Design the right jaw of a centre-cut bolt cutter. x = 0 is where the edges meet; y = 0 is the pivot line.

- Pivot: 12.4 mm journal at (16, 0), between plates 12.2 mm apart that reach up to y = 12.3.
- Tail: 6.9 mm bolt at (18.5, -64.5), in a 10.2 mm slot with 7.5 mm of room around the axis.
- Tip: no higher than y = 40.
- The jaws must turn equally. The left jaw's inner side has corners, measured past the centre line toward you, of 0 at y 9.7, 3.6 at 4.2, -2.2 at 5.0, -1.9 at 0.6, 1.3 at 0.9, 1.4 at -2.1 and -1.9 at -1.9. Leave room for wear adjustment to bring the edges 1.2 mm closer.

It swings 10.2° and cuts 6 mm rod of 40 HRC: 30 kN at y = 24.5. The furnace hardens whole pieces, once. Volume is 30,000 a year, plus as many left jaws that should share the tooling.

The cut bends the jaw over its pivot with 30 kN × 24.5 mm = 735 N m, and pulls its inner side. A 12 mm thick pad there keeps the nominal stress near 690 MPa on that side and 880 MPa on the back, which is pushed; the edge and the eye are 10 mm thick.

With no local hardening, edge and body share one hardness. 42CrMo4 at 55 HRC is a compromise: hard enough for the rod, only just, and more brittle than a softer body. The edge is blunt, 76° with a 0.3 mm land, and starts at y = 11.5, below the plates' top.

One tooth enters the left jaw's gap. The recess below it, beside the pivot, is shallow, because it lies on the pulled side.

One drop forging serves both jaws, with 5° of draft and 1 mm of stock on pad, eye and inner edge. Only the milled teeth differ. The 12.5 and 7 mm holes give 0.1 mm of play, and the eye's 6.8 mm radius clears its slot. Pad and bevels are ground after hardening.

CAD program (CadQuery, mm):

```python
"""Right jaw."""

import math

import cadquery as cq

PIVOT_X = 16
TAIL_X, TAIL_DROP = 18.5, 64.5  # tail bolts from the centre line, and below the jaw pivots
PLAY = 0.1
DRAFT, CORNER_R = 5, 3
JAW_W, JAW_TIP, JAW_RIM_R = 27, 36.5, 1.5
JAW_T = 10
PAD_T, PAD_TOP, PAD_BOTTOM = 12, 7, -11  # ground pad under the plates, where the jaw is bent hardest
RAMP_L, RAMP_R = 4, 6  # from a pad down to the forged face
JAW_STOCK, EYE_PAD_L = 1, 8  # forged on pad, eye and inner edge; how far it reaches above the eye
NOSE_R, NOSE_Y = 32, 8  # the curved back, and where it begins
HEEL_X, HEEL_Y, NECK_IN, NECK_OUT, EYE_R, EYE_BLEND = 4.5, -11, 13, 23.5, 6.8, 8  # the tapering tail
EDGE_ROOT, EDGE_ANGLE, EDGE_LAND, BEVEL_RUN_OUT = 11.5, 76, 0.3, 1.5  # the edge begins between the plates, which stop the work
RECESS, RECESS_SLOPE, RECESS_R = 1, 35, 2
BACK_X, BACK_Y = 11, 14  # corner of the recess behind the edge
PANEL = [(8.5, -18), (14.5, -51), (21.5, -51), (23.5, -18)]  # recess in the tail
JAW_HOLE, LINK_HOLE = 12.5, 7
ONE_TOOTH = [(0, 10.8, 0.6), (5.3, 12, 2.6), (2.9, 2.7, 1.7), (-1.3, 5.7, 1), (-0.5, 1, 1), (2.6, 1.1, 1.7)]
TEETH_X, RUN_OUT = -3.5, (5, -12, 15)  # the forging's edge before they are cut; where the cut runs out into the tail


def eye_corner(neck_x, top):
    """Where a side of the tail, running from the level of the eye's centre up to top, leaves the eye."""
    dx, dy = top[0] - neck_x, top[1] + TAIL_DROP
    length = math.hypot(dx, dy)
    inset = neck_x - TAIL_X
    along = inset * dx / length
    t = (math.sqrt(along**2 + EYE_R**2 - inset**2) - along) / length
    return neck_x + t * dx, t * dy - TAIL_DROP


def jaw_forging():
    """One forging serves both jaws. It has stock on the pivot pad, on the eye and along its inner edge."""
    nose_tip = JAW_W - NOSE_R + math.sqrt(NOSE_R**2 - (JAW_TIP - NOSE_Y) ** 2)
    border = (
        cq.Workplane("XY")
        .moveTo(JAW_W, -NOSE_Y)
        .lineTo(JAW_W, NOSE_Y)
        .tangentArcPoint((nose_tip, JAW_TIP), relative=False)
        .lineTo(-JAW_STOCK, JAW_TIP)
        .lineTo(-JAW_STOCK, BACK_Y)
        .lineTo(TEETH_X, NOSE_Y)
        .lineTo(TEETH_X, -NOSE_Y / 2)
        .lineTo(HEEL_X, HEEL_Y)
        .lineTo(*eye_corner(NECK_IN, (HEEL_X, HEEL_Y)))
        .threePointArc((TAIL_X, -TAIL_DROP - EYE_R), eye_corner(NECK_OUT, (JAW_W, -NOSE_Y)))
        .close()
        .val()
    )
    outline = (
        cq.Sketch()
        .face(border)
        .vertices(cq.selectors.BoxSelector((-JAW_W, -TAIL_DROP / 2, -1), (JAW_W - PLAY, 2 * JAW_TIP, 1)))
        .fillet(CORNER_R)
        .reset()
        .vertices(cq.selectors.BoxSelector((0, -TAIL_DROP, -1), (JAW_W, -TAIL_DROP / 2, 1)))
        .fillet(EYE_BLEND)
        .reset()
        .vertices(cq.selectors.NearestToPointSelector((JAW_W, -NOSE_Y, 0)))
        .fillet(NOSE_R)
        .reset()
    )
    face, pad, eye, eye_top = JAW_T / 2, PAD_T / 2 + JAW_STOCK, JAW_T / 2 + JAW_STOCK, EYE_PAD_L - TAIL_DROP
    plan = (
        cq.Sketch()
        .polygon([*PANEL, PANEL[0]])
        .push([(BACK_X + NOSE_R / 2, BACK_Y + NOSE_R / 2)])
        .rect(NOSE_R, NOSE_R)
        .reset()
        .vertices()
        .fillet(CORNER_R)
        .reset()
    )
    recesses = (
        cq.Workplane("XY", origin=(0, 0, face))
        .placeSketch(plan)
        .extrude(-RECESS, taper=RECESS_SLOPE)
        .edges("<Z")
        .fillet(RECESS_R)
    )
    side = (
        cq.Sketch()
        .polygon([
            (2 * JAW_TIP, 0), (2 * JAW_TIP, face), (PAD_TOP + RAMP_L, face), (PAD_TOP, pad), (PAD_BOTTOM, pad), (PAD_BOTTOM - RAMP_L, face),
            (eye_top + RAMP_L, face), (eye_top, eye), (-2 * TAIL_DROP, eye), (-2 * TAIL_DROP, 0), (2 * JAW_TIP, 0),
        ])
        .vertices(cq.selectors.BoxSelector((-TAIL_DROP, 0, -1), (JAW_TIP, PAD_T, 1)))
        .fillet(RAMP_R)
        .reset()
    )
    return (
        cq.Workplane("XY")
        .placeSketch(outline)
        .extrude(PAD_T, taper=DRAFT)
        .intersect(cq.Workplane("YZ").placeSketch(side).extrude(2 * JAW_W, both=True))
        .faces()
        .filter(lambda f: abs(f.normalAt().z) < 0.5)  # flanks
        .edges()
        .filter(lambda e: e.BoundingBox().zmin > 1)
        .fillet(JAW_RIM_R)
        .cut(recesses)
        .mirror("XY", union=True)
    )


def inner_edge(teeth):
    """The milled side of a jaw from tip to heel: cutting edge, then gaps and teeth in turn."""
    corners = [*teeth, RUN_OUT]
    top, bottom = JAW_TIP + 1, HEEL_Y - 2 * CORNER_R
    side = cq.Sketch().polygon([
        (0, top), *((x, y) for x, y, _ in corners), (RUN_OUT[0], bottom),
        (RUN_OUT[0] - 2 * JAW_T, bottom), (-JAW_T, top), (0, top),
    ])
    for x, y, r in corners:
        side = side.vertices(cq.selectors.NearestToPointSelector((x, y, 0))).fillet(r).reset()
    return side


teeth = ONE_TOOTH

side = inner_edge(teeth)

# faces of pad and eye
ground = cq.Workplane("XY").box(4 * JAW_W, TAIL_DROP, PAD_T).union(
    cq.Workplane("XY").box(4 * JAW_W, 4 * TAIL_DROP, JAW_T)
)
part = (
    jaw_forging()
    .intersect(ground)
    .cut(cq.Workplane("XY").placeSketch(side).extrude(JAW_T, both=True))
)

for way in (1, -1):  # bevels
    tilt = math.radians(EDGE_ANGLE / 2)
    plane = cq.Plane(
        origin=(0, EDGE_ROOT - BEVEL_RUN_OUT, way * EDGE_LAND / 2),
        xDir=(0, 1, 0),
        normal=(math.cos(tilt), 0, way * math.sin(tilt)),
    )
    bevel = (
        cq.Sketch()
        .push([(JAW_TIP / 2, way * JAW_T / 2)])
        .rect(JAW_TIP, JAW_T)
        .reset()
        .vertices()
        .fillet(BEVEL_RUN_OUT)
        .reset()
    )
    part = part.cut(cq.Workplane(plane).placeSketch(bevel).extrude(2 * JAW_T, both=True))

part = part.cut(
    cq.Workplane("XY").moveTo(PIVOT_X, 0).circle(JAW_HOLE / 2).extrude(PAD_T, both=True)
).cut(
    cq.Workplane("XY").moveTo(TAIL_X, -TAIL_DROP).circle(LINK_HOLE / 2).extrude(PAD_T, both=True)
)

result = part
```
